- This part covers the rear of a desk stapler, houses its release button, and will be used as a handle to lift the whole 2.8 kg. That puts 3.6 N m on its mounting.
- Datum: the handle's pivot for x (rearward), the desk for z.
- Mounting: a steel lug with two M3 threads at x 88.7, z 49.2 and x 97.6, z 68.2, in a face that leans back 25 degrees.
- To be covered: frame uprights up to z = 120, and two pivot rods at x 0, z 108 and x 73, z 50, whose ends reach 23 mm to each side.
- In front, the handle swings down about 45 degrees on the first of these rods. Its rear end, 47 mm wide, must move freely in the housing's open front.
- Below, it meets the sole's rim at z = 35: 89 mm wide, from x = 48 to x = 84 at the corners and 92 in the middle.
- Button: oval, 32 x 19 mm, centred at x 43, z 139.6; it slides 3.6 mm along an axis that leans back 32.5 degrees. Its 4 mm plunger needs guiding, and the plunger's 7 mm head must stop 34.9 mm below the surface.
- Handled daily, indoors. 40,000 a year.

The lifting load decides the rear wall. Two screws 21 mm apart turn 3.6 N m into about 170 N of pull, so that wall is 2.7 mm thick where the others are 2.2 mm.

I mould it in ABS as one piece, hood and heel together, which leaves a single joint line at the sole. The mould opens along the button's axis. The button's pocket and the 23 mm tube that guides the plunger then come off straight cores. The pocket narrows from 33 x 20 mm at its mouth to 32.5 x 19.5 mm at its floor, 11.6 mm down, and the end of the tube stops the plunger's head.

Only the two screw holes need side pins. They run square to the mould's opening, 7.5 degrees off square to the wall; at 3.8 mm diameter they still pass an M3 screw.

The model, in CadQuery:

```python
"""Housing. x runs rearward and is 267 at the handle's pivot; z is 0 at the desk."""

import math
import cadquery as cq

SOLE_W = 44.1
WALL = 2.2
DRAFT = 1
HEEL_TOP = 35
HEEL_START = 315
HOOD, HOOD_R, BUTTON_LEAN = (209, -19), 188, 32.5
BUTTON_L, BUTTON_W, BUTTON_H, BUTTON_TRAVEL, PLUNGER_END = 32, 19, 8, 3.6, 36.9
HOUSING_SCREWS, REAR_WALL = (-5.5, 15.5), 2.7  # the screws stand at the rear wall's stiff edges, so that the stapler may be lifted by its housing


def turn(axis, angle):
    return cq.Location((0, 0, 0), axis, angle)


BUTTON = cq.Location((HOOD[0], 0, HOOD[1])) * turn((0, 1, 0), BUTTON_LEAN) * cq.Location((0, 0, HOOD_R))
REAR = cq.Location((360.5, 0, 53)) * turn((0, 1, 0), 25)


def at(frame, x, z, y=0):
    return (frame * cq.Location((x, y, z))).toTuple()[0]


def outline(plane, *corners):
    """A polygon; a corner's third number is its radius."""
    sketch = cq.Workplane(plane)
    points = [cq.Vector(c[0], c[1]) for c in corners]
    for i, (p, c) in enumerate(zip(points, corners)):
        r = c[2] if len(c) > 2 else 0
        back = (points[i - 1] - p).normalized()
        ahead = (points[(i + 1) % len(points)] - p).normalized()
        half = back.getAngle(ahead) / 2
        start = p + back * (r / math.tan(half))
        sketch = sketch.lineTo(start.x, start.y) if i else sketch.moveTo(start.x, start.y)
        if r:
            middle = p + (back + ahead).normalized() * (r / math.sin(half) - r)
            sketch = sketch.threePointArc(middle, p + ahead * (r / math.tan(half)))
    return sketch.close()


def post(place, d, h, draft=0.5):
    """A moulded boss or cored hole that narrows away from place."""
    cone = cq.Solid.makeCone(d / 2, d / 2 - h * math.tan(math.radians(draft)), h)
    return cone.moved(place * turn((0, 0, 1), 40))


DOWN = turn((1, 0, 0), 180)


def swept(centre, angles, *half):
    """A symmetric section of (y, radius, corner radius), from its right foot to its middle, turned about a cross axis."""
    start = math.radians(angles[0])
    plane = cq.Plane(origin=(centre[0], 0, centre[1]), xDir=(0, 1, 0), normal=(math.cos(start), 0, -math.sin(start)))
    section = outline(plane, *half, *[(-c[0], *c[1:]) for c in half[::-1] if c[0]])
    return section.revolve(angles[1] - angles[0], (0, 0, 0), (1, 0, 0))


def crown(radius, half, shoulder, arc=48):
    """The shoulder and the middle of a crowned back."""
    slope = math.radians(19)
    apex = radius + arc * (1 / math.cos(slope) - 1)
    return (half, apex - half * math.tan(slope), shoulder), (0, apex, arc)


HOOD_FRONT = [(248.5, 46.6), (248.7, 54, 15), (256, 72, 20), (252, 85, 15), (236, 97, 22), (236, 122, 22), (254, 136, 30), (279.5, 143, 10), (291, 156)]
HOOD_FOOT = [(HEEL_START, HEEL_TOP), (HEEL_START - 0.3, 42.6)]


def hood_body(inset, rear_inset=None):
    body = swept(HOOD, (-5, 85), (32.9 - inset, HOOD_R - 135), (31.8 - inset, HOOD_R - 50, 380), *crown(HOOD_R - inset, 24.5 - 0.7 * inset, 6 - inset, 48 - inset))
    rear = cq.Plane(REAR * cq.Location((-(rear_inset or inset), 0, 0)))
    body = body.cut(cq.Workplane(rear).box(100, 400, 400, centered=(False, True, True)))
    return body.faces("%PLANE").faces(">X").edges("not <Z").fillet(4 - inset)


def oval(grow, z0, z1, draft):
    """The button's oval, grown at z0 and leaning in toward z1."""
    less = abs(z1 - z0) * math.tan(math.radians(draft))
    return (
        cq.Workplane(cq.Plane(BUTTON))
        .workplane(offset=z0)
        .ellipse(BUTTON_L / 2 + grow, BUTTON_W / 2 + grow)
        .workplane(offset=z1 - z0)
        .ellipse(BUTTON_L / 2 + grow - less, BUTTON_W / 2 + grow - less)
        .loft()
    )


def heel_plan(plane, half, rear, front=0):
    return outline(plane, (front, -half, 4), (rear, -half, 4), (rear + 11, 0, 100), (rear, half, 4), (front, half, 4))


POCKET = BUTTON_H + BUTTON_TRAVEL
HOUSING_HOLES = [cq.Location(at(REAR, -REAR_WALL / 2, z)) * turn((0, 1, 0), 90 + BUTTON_LEAN) for z in HOUSING_SCREWS]


def heel_body(inset):
    body = heel_plan(cq.Plane.XY((0, 0, HEEL_TOP - 5)), SOLE_W + 0.5 - inset, 351 - inset, 300).extrude(15)
    roof = outline(cq.Plane.YZ(), (-50, 25), (50, 25), (50, HEEL_TOP + 1.2), (26, HEEL_TOP + 7.5, 20), (-26, HEEL_TOP + 7.5, 20), (-50, HEEL_TOP + 1.2))
    if inset:
        roof = roof.offset2D(-inset, "intersection")
    return body.intersect(roof.extrude(400))


housing = heel_body(0).union(hood_body(0))  # the heel's top is moulded with the housing
housing = housing.cut(hood_body(WALL, REAR_WALL)).cut(heel_body(WALL))
side = outline(cq.Plane.XZ(), *HOOD_FRONT, (400, 156), (400, HEEL_TOP), *HOOD_FOOT)
housing = housing.intersect(side.extrude(50, both=True))

guide = BUTTON * cq.Location((0, 0, -POCKET)) * DOWN
housing = (
    housing.union(oval(2.3, 2, -POCKET - 2, DRAFT).intersect(hood_body(1)))
    .union(post(guide, 8.4, PLUNGER_END - 2 - POCKET))  # the plunger's guide
    .cut(oval(0.5, 2, -POCKET, DRAFT))
    .cut(post(guide, 4.65, PLUNGER_END - 2 - POCKET))
)
for hole in HOUSING_HOLES:
    housing = housing.cut(cq.Workplane(cq.Plane(hole)).circle(1.9).extrude(3 * WALL / 2, both=True))

result = housing
```
